Six pivots in a slit valve's linkage should share one pin. Two join gear sectors to a yoke, two join the sectors to links, and two join the links to the gate's shafts.

From the joint's middle, the stack is the same in all six:
- an inner part 10 mm wide, with a PTFE-lined bush of 6 mm bore, in which the pin turns;
- two outer plates, each from 5.1 to 7.8 mm, with 6 mm holes.

On the lower side, a web in the housing lies 10.5 mm from the middle, and some of the pins sweep across it. They go in from above and must come out again for repair.

The worst joint carries 1,500 N / cos 15.3° = 1,555 N, passed from the inner part to both plates. Expect one million cycles, swinging up to about 178°, in greasy air at 10 to 60 °C. With six in each valve we need 1,800 a year.

A PTFE lining lasts only on a hard, smooth pin that does not rust. I turn the pin from 420 stainless steel, harden it and grind it to 5.96 mm, which leaves 0.04 mm in a 6 mm hole.

The load bends it between the plates: 778 N x (6.45 - 2.5) mm / 20.8 mm³ = 148 MPa. Shear adds 778 / 27.9 = 28 MPa. Hardened steel bears both easily, so the most heavily loaded joint sets the size for all six.

A head 9 mm across and 1.2 mm thick stops the pin on top. At the other end a groove of 4 mm root diameter takes a snap-on clip, which comes off again for repair. The clip sits 15.7 mm below the head, so the 15.6 mm stack keeps 0.1 mm of play and can turn. The groove lies outside the plates, where the pin carries no bending.

The shank is 17.7 mm long. It ends 9.9 mm from the joint's middle and passes the web with 0.6 mm to spare.

The model, in FreeCAD:

```python
"""Pin. The origin is under its head, 7.8 mm above the joint's middle; z points down in the valve, along the shank."""

import FreeCAD as App
import Part
from FreeCAD import Vector

PLAY = 0.04
SECTOR_T = 10
LINK_T = 2.7
PIN_D = 6
FORK = SECTOR_T + 0.2
YOKE_H = FORK + 2 * LINK_T
PIN_L, PIN_HEAD, CLIP_Z, CLIP_D, CLIP_T = YOKE_H + 2.1, (9, 1.2), YOKE_H + 0.1, 4, 0.7


def stepped(*steps, c=0.3):
    """Outside (radius, z) of a turned piece from steps (diameter, from z, to z), with both ends chamfered."""
    points = [(d / 2, z) for d, z0, z1 in steps for z in (z0, z1)]
    (r0, z0), (r1, z1) = points[0], points[-1]
    return [(r0 - c, z0), (r0, z0 + c), *points[1:-1], (r1, z1 - c), (r1 - c, z1)]


PIN = stepped((PIN_HEAD[0], -PIN_HEAD[1], 0), (PIN_D - PLAY, 0, PIN_L))


def turned(outside, bore=0):
    points = [(bore / 2, outside[0][1]), *outside, (bore / 2, outside[-1][1])]
    points.append(points[0])
    profile = Part.Face(Part.makePolygon([Vector(r, 0, z) for r, z in points]))
    return profile.revolve(Vector(0, 0, 0), Vector(0, 0, 1), 360)


def groove(part, root, z, width):
    """Turns a groove, with its middle at z, in the part."""
    return part.cut(turned([(root, z - width / 2), (root, z + width / 2)], root))


pin = turned(PIN)
pin = groove(pin, CLIP_D, CLIP_Z + CLIP_T / 2, CLIP_T + 0.05)

result = pin
Part.show(result)
```
